The trip controller on a breaker's front has a display, five lamps and six setting keys. Everyone should be able to read it, but only someone with a screwdriver should change the settings. This part closes the front of its case, which sits in an 82 x 235 mm opening and has a flat rim 2.5 mm wide all round. From the case's centre, four 2.9 mm tapping screws go in at 35.5 mm sideways and 112 mm up and down. A reset button 11 mm in diameter, 106 mm above the centre, stands 4 mm proud of the rim and must stay within reach. The keys' tops lie 2 mm behind the rim. Expect finger pushes of about 10 N. 300 a year.

Rather than a frame with a window, I make the whole lid clear: one flat sheet of polycarbonate, 81 x 234 x 2 mm, with 3 mm corner radii. It leaves 0.5 mm all round in the opening and needs no bonded pane.

It is routed from sheet in one pass, with four 3.2 mm screw holes and a 12 mm hole for the reset button. At 2 mm thick, the button still stands 2 mm proud of it.

A 10 N push in the middle of the 76 mm span bends it by about 0.6 mm, which doesn't reach the keys 2 mm behind. Polycarbonate also takes a knock from a tool without splintering, where acrylic might crack at the screws.

CAD program (OpenSCAD, mm):

```openscad
// Controller lid.

$fn = 96;

controller = [81, 234];
thickness = 2;
corner_r = 3;
reset_v = 106;
reset_d = 12;
controller_corners = [for (a = [-1, 1], b = [-1, 1]) [a * 35.5, b * 112]];
screw_d = 3.2;
eps = 0.01;

module rounded_rectangle(size, r) {
    offset(r) square([size[0] - 2 * r, size[1] - 2 * r], center = true);
}

module holes(points, d) {
    for (p = points)
        translate([p[0], p[1], -eps])
            cylinder(d = d, h = thickness + 2 * eps);
}

difference() {
    linear_extrude(thickness) rounded_rectangle(controller, corner_r);
    holes(controller_corners, screw_d);
    holes([[0, reset_v]], reset_d);
}
```
